Six toggle latches hold a radome down on its round deck. Each hooks under one of these pieces at the deck's edge; we need 240 a year.

Radii are from the deck's centre, heights from its top. The deck is 2 mm thick and ends at radius 371.5 mm, with a 0.5 mm chamfer above and below. A foam seal covers its top from 361.5 mm outward, so nothing may stand there. Just inside, from 347.5 to 359.5 mm, lies the 1.5 mm flange of a ring that may be drilled.

The radome's metal skirt is 1.5 mm thick, with its outside at radius 375 mm. It can sit 1 mm off centre in any direction. This piece must stop its lower edge 2 mm below the deck's top.

The latch's wire is 2.5 mm thick. Its lower bar lies at radius 383.8 mm, centred 12.5 mm down, and pulls up with 160 N. Its two sides are 40 mm apart. Outdoors, wet, and latched often.

The piece lies under the deck and reaches out past its edge. It is milled from 7075-T6 bar, which is harder than 6061 where the steel wire works, and then anodised.

Its flat top touches the deck's underside and carries on outward as a shelf, so the skirt lands exactly 2 mm below the deck's top. A lip starts at radius 377 mm. With the skirt 1 mm off centre, 1 mm is still free.

Underneath, a shallow groove of 2.6 mm radius takes half of the wire's thickness and keeps it from slipping off. The body is 22 mm wide, well inside the wire's 40 mm.

Two M4 threads sit at radius 354 mm, so the screws come down through the ring's flange and clear the seal. The pull tries to tip the piece about the deck's lower edge, which the chamfer puts at radius 371 mm: 160 × 12.8 / 17 = 120 N, or 60 N a screw. The 10.5 mm thickness gives ample thread.

The model, in CadQuery:

```python
"""Keeper."""

import cadquery as cq

DECK_T = 2
GASKET_GAP = 0.8
BOOM_RIB_SCREWS = (231, 354)
RIM_SCREW_R = BOOM_RIB_SCREWS[1]
RADOME_D = 750
HOOP_PLAY = 1
BAIL_HOOK = (8, -12.5)
BAIL_WIRE = 2.5
KEEPER_GAP, KEEPER_SLOPE, KEEPER_GROOVE_R, KEEPER_GROOVE_X = 2 * HOOP_PLAY, 5, 2.6, BAIL_HOOK[0] + GASKET_GAP
KEEPER_W, KEEPER_TAIL, KEEPER_NOSE, KEEPER_H = 22, -28, 14, 12.5
KEEPER_SCREW_X, KEEPER_SCREW_Y = RIM_SCREW_R - RADOME_D / 2, 5

KEEPER_HOLES = [(KEEPER_SCREW_X, y) for y in (-KEEPER_SCREW_Y, KEEPER_SCREW_Y)]


def make_keeper():
    """Origin on the radome's outside, at the deck's top. The hoop's skirt stands on it, and the latch's bail lies in its groove."""
    groove = (
        cq.Workplane("XZ")
        .moveTo(KEEPER_GROOVE_X, BAIL_HOOK[1] + BAIL_WIRE / 2 - KEEPER_GROOVE_R)
        .circle(KEEPER_GROOVE_R)
        .extrude(KEEPER_W, both=True)
    )
    return (
        cq.Workplane("XZ")
        .polyline([(KEEPER_TAIL, -KEEPER_H), (KEEPER_NOSE, -KEEPER_H), (KEEPER_NOSE, -KEEPER_SLOPE), (KEEPER_NOSE - KEEPER_SLOPE, 0),
                   (KEEPER_GAP, 0), (KEEPER_GAP, -DECK_T), (KEEPER_TAIL, -DECK_T)])
        .close()
        .extrude(KEEPER_W / 2, both=True)
        .cut(groove)
        .copyWorkplane(cq.Workplane("XY"))
        .pushPoints(KEEPER_HOLES)
        .hole(4, KEEPER_H)
    )


result = make_keeper()
```
